- Lower half of a square vacuum chamber; the upper half meets it on the level plane through the axis.
- Inside: 305 wide, 152.5 from axis to floor, 457 from front rim to back plate.
- Front rim: presses into a flat silicone gasket, 15 wide and 8 thick, centred 154.2 from the axis. The joint must be vacuum tight and must not cut the rubber.
- Stiffeners outside, measured from the rim: a collar at 19.9 to 24.6, ribs at 164 to 170.4 and 310 to 316.4, the back plate at 457.
- Load: 1 bar from outside, with a factor of 1.5 against yield when hot.
- Wall temperature: up to about 230 °C.
- Inside it meets sample vapours and is wiped with alcohol; no paint or plating.
- 400 a year.

Bare, hot and wiped clean means stainless steel, here 304. One sheet is laser cut and bent into a U, so floor and both walls have no seam between them. The inner bends have a 5 mm radius, which a cloth can reach.

The longest free bay is 141 mm. At 3.42 mm the stress is 0.5 x 0.1013 x 141² / 3.42² = 86 MPa, against about 140 MPa yield hot: a factor of 1.6. A 3 mm sheet would reach 112 MPa and only 1.25.

The sheet's own front edge is the sealing rim, so no flange is needed. Both its edges are rounded R1.2, which leaves a flat about 1 mm wide that presses hard without cutting. The blank is cut long at the front, and the rim is faced and rounded after TIG welding, as welding distorts it.

CAD program (CadQuery, mm):

```python
"""Chamber bottom, drawn upside down: its floor is at +Z.

The origin is on the chamber's axis at the front rim, and Y runs to the back.
"""

import cadquery as cq

BORE = 305
DEPTH = 457
WALL = 3.42
WALL_R = 5
RIM_R = 1.2
OUT = BORE / 2 + WALL

inside = (
    cq.Workplane("XY")
    .box(BORE, DEPTH, BORE / 2, centered=(True, False, False))
    .edges("|Y and >Z")
    .fillet(WALL_R)
)

half = (
    cq.Workplane("XY")
    .box(2 * OUT, DEPTH, OUT, centered=(True, False, False))
    .edges("|Y and >Z")
    .fillet(WALL_R + WALL)
    .cut(inside)
)
half = half.faces("<Y").edges("not <Z").fillet(RIM_R)

result = half
```
